A visitor who leans on the parked arm of a guide robot presses it onto a 12 mm aluminium rod, and this part holds that rod to the robot's frame. It stands on the top face of a 25 mm square aluminium tube with 2 mm walls, flush with the tube's outer side; the rod's axis is 30 mm above that face and points straight out, and the rod's inner end can be threaded M8 to any length. The arm puts 256 N downward on the rod, 105 mm outside the post's face; four posts a year are needed, for indoor use.

The rod brings 256 N x 105 mm = 27 N m to the post's face. An M8 thread alone cannot take that: its 6.5 mm core has a section modulus of about 27 mm³, which means 1,000 MPa. So the full 12 mm bar enters a 12.1 mm seat 12 mm deep and takes the bending there, and the M8 thread in the remaining 13 mm only holds it in.

Solid 25 mm square bar gives room for seat and thread, and matches the tube it is welded to. At the foot the moment is 30 N m on 2,600 mm³, about 12 MPa, low enough for metal softened by welding. The bar is sawn 42.5 mm long, which leaves 6.5 mm above the seat. The seat is milled, and the thread is drilled and tapped after welding, so heat cannot distort it.

The model, in CadQuery:

```python
"""Rest post."""

import cadquery as cq

BASE_T = 6
DRUM_H = 34
RING_H = 20
RING_RISE = 2
TUBE = 25
FLOOR_Z = BASE_T + DRUM_H + RING_H + RING_RISE
FLOOR_T = 2
SILL_Z = FLOOR_Z + FLOOR_T + TUBE / 2
REST_Z = 119
REST_D = 12
REST_SEAT = 12

post = (
    cq.Workplane("XY")
    .box(TUBE, TUBE, REST_Z - SILL_Z, centered=(True, True, False))
    .faces(">X")
    .workplane(origin=(TUBE / 2, 0, REST_Z - SILL_Z - TUBE / 2))
    .cboreHole(8, REST_D + 0.1, REST_SEAT)
)

result = post
```
